A heavy robot tool changer locks its master to the tool-side plate's aluminium body through one ring. Design it.

Depths run down from the mating plane, where the ring's top is the only stop for the master's flange. The master's ball collar, 129 mm across, passes through, and may arrive up to 2 mm off centre. Its balls bear under a 45° cone that widens from 130 to 146 mm, starting 12.5 mm down, at 56 to 60 HRC.

The body's seat is 180 mm across. Its floor lies 30 mm down and is open inside 146 mm. Twelve M10 screws come up through it, evenly spaced on a 162 mm circle, and reach 19.5 mm above it.

Loads are 35 kN of locking force, 3,000 N m of bending and a hanging 500 kg tool. Splash water, 200 changes a day; worn rings get replaced. 400 a year, no dies.

The balls need 56 to 60 HRC in splash water, so the ring is 440C stainless, hardened to 58 HRC. It is turned from tube, which needs no die, and ground after hardening.

It is 30 mm high, from the seat's floor to the mating plane. The 179.9 mm rim has 0.1 mm of play in the seat, so a worn ring lifts out.

The entry cone opens from 130 to 141 mm at the top. That leaves (141 − 129) / 2 = 6 mm a side for a collar that arrives 2 mm off. A 7 mm land follows, then the locking cone, then a straight 146 mm bore.

The twelve M10 threads are cut before hardening, while a tap still can. Counting the lock force too, though it closes within the ring, the worst screw sees 4 × 3,000 / (12 × 0.162) + (35,000 + 4,900) / 12 = 9,500 N on 19.5 mm of thread.

CAD program (OpenSCAD, mm):

```openscad
// Race. z runs up from the seat's floor; the mating plane is at z = RACE_H.

$fn = 96;

EDGE = 0.5;
RACE_D = 180;
RACE_H = 30;
RACE_PLAY = 0.1;
THROAT_D = 130;
ENTRY = 5.5;
LAND = 7;
SKIRT_D = 146;  // below the 45 degree locking cone
RACE_CIRCLE = 162;
RACE_SCREWS = 12;
RACE_THREAD = 10;
RACE_SINK = 11;

eps = 0.01;

module circle_of(d, count, start = 0) {
    for (i = [0 : count - 1])
        rotate([0, 0, start + 360 * i / count])
            translate([d / 2, 0, 0])
                children();
}

// A solid of revolution from [diameter, z] corners.
module turned(profile) {
    rotate_extrude()
        polygon([for (p = profile) [p[0] / 2, p[1]]]);
}

// A through hole with a 90 degree countersink at the top face.
module screw_hole() {
    turned([
        [0, -eps],
        [RACE_THREAD, -eps],
        [RACE_THREAD, RACE_H - (RACE_SINK - RACE_THREAD) / 2],
        [RACE_SINK + 2 * eps, RACE_H + eps],
        [0, RACE_H + eps]
    ]);
}

rim = RACE_D - RACE_PLAY;
throat_z = RACE_H - ENTRY - LAND;

module race() {
    difference() {
        turned([
            [SKIRT_D, 0],
            [rim - 2 * EDGE, 0],
            [rim, EDGE],
            [rim, RACE_H - EDGE],
            [rim - 2 * EDGE, RACE_H],
            [THROAT_D + 2 * ENTRY, RACE_H],
            [THROAT_D, RACE_H - ENTRY],
            [THROAT_D, throat_z],
            [SKIRT_D, throat_z - (SKIRT_D - THROAT_D) / 2]
        ], $fn = 360);
        circle_of(RACE_CIRCLE, RACE_SCREWS)
            screw_hole();
    }
}

race();
```
